Each shelf in a display cabinet rests on four small supports that the owner can move to another height. Datum: the axis of an M4 nut in the corner post, at the face of its 9 mm head.

- Shelf: its flat underside is 15 mm above the axis, and its long edge 2.2 mm in front of the nut's face. It reaches 5 mm past the axis toward the side glass.
- Side glass: its soft liner starts 7.5 mm beside the axis.
- The next nuts are 60 mm above and below.
- Load: a quarter of 200 N and of the 2.6 kg shelf's weight, 56 N, anywhere on the support.
- The owner turns the screw with a hexagon key from the cabinet's middle, with the shelf lifted out. The shelf's coated edge rubs on the support.
- Dry rooms. 24,000 a year.

An angle with one screw is enough: a ledge on top and a tail down to the nut. At 24,000 a year it is stamped in a progressive die from 1.5 mm DC01, tumbled to take off the burrs, and zinc plated.

It is 13 mm wide, so its edge stays 1 mm from the liner. The ledge reaches 14 mm from the nut's face, and the shelf laps it by 11.8 mm. If the load sits right at the tip, the tail bends just above the nut's head: 56 x 13.25 / 4.9 = about 151 MPa, against a yield near 230. DC01 can be as soft as 140, and then the tail's outer skin yields a little; its full section still carries 140 x 13 x 1.5² / 4 = about 1,020 N mm, against the load's 56 x 13.25 = 742, so the ledge doesn't fold down.

The 4.8 mm hole lies 15 mm below the ledge's upper face, which leaves room under the ledge to turn the key. The tail runs 7 mm past the hole, and its corners are rounded by 6 mm, so it ends nearly as a half circle. The ledge's front corners have a 2 mm radius.

The model, in CadQuery:

```python
"""Shelf clip. A ledge for the shelf, with a round tail that is screwed to the post.

The origin is 15 mm above the brief's datum, level with the ledge's upper face; the ledge reaches toward -Y.
"""

import cadquery as cq

PLATE = 1.5  # thickness of fittings
CORNER = 2  # radius at the corners of fittings
M4_CLEAR = 4.8
HOLE_DROP = 15
CLIP_W, CLIP_LEDGE, EYE, EYE_R = 13, 14, 7, 6  # width, reach of the ledge, tail below the hole's axis, radius of the tail's corners

clip = (
    cq.Workplane("YZ")
    .polyline([
        (0, -HOLE_DROP - EYE),
        (0, 0),
        (-CLIP_LEDGE, 0),
        (-CLIP_LEDGE, -PLATE),
        (-PLATE, -PLATE),
        (-PLATE, -HOLE_DROP - EYE),
    ])
    .close()
    .extrude(CLIP_W / 2, both=True)
)

# the bend: its inside radius is the plate's thickness
clip = clip.edges("|X and >Y and >Z").fillet(2 * PLATE)
clip = clip.edges(cq.selectors.NearestToPointSelector((0, -PLATE, -PLATE))).fillet(PLATE)

clip = clip.edges("|Y and <Z").fillet(EYE_R)
clip = clip.edges("|Z and <Y").fillet(CORNER)
clip = clip.faces(">Y").workplane(origin=(0, 0, -HOLE_DROP)).hole(M4_CLEAR)

result = clip
```
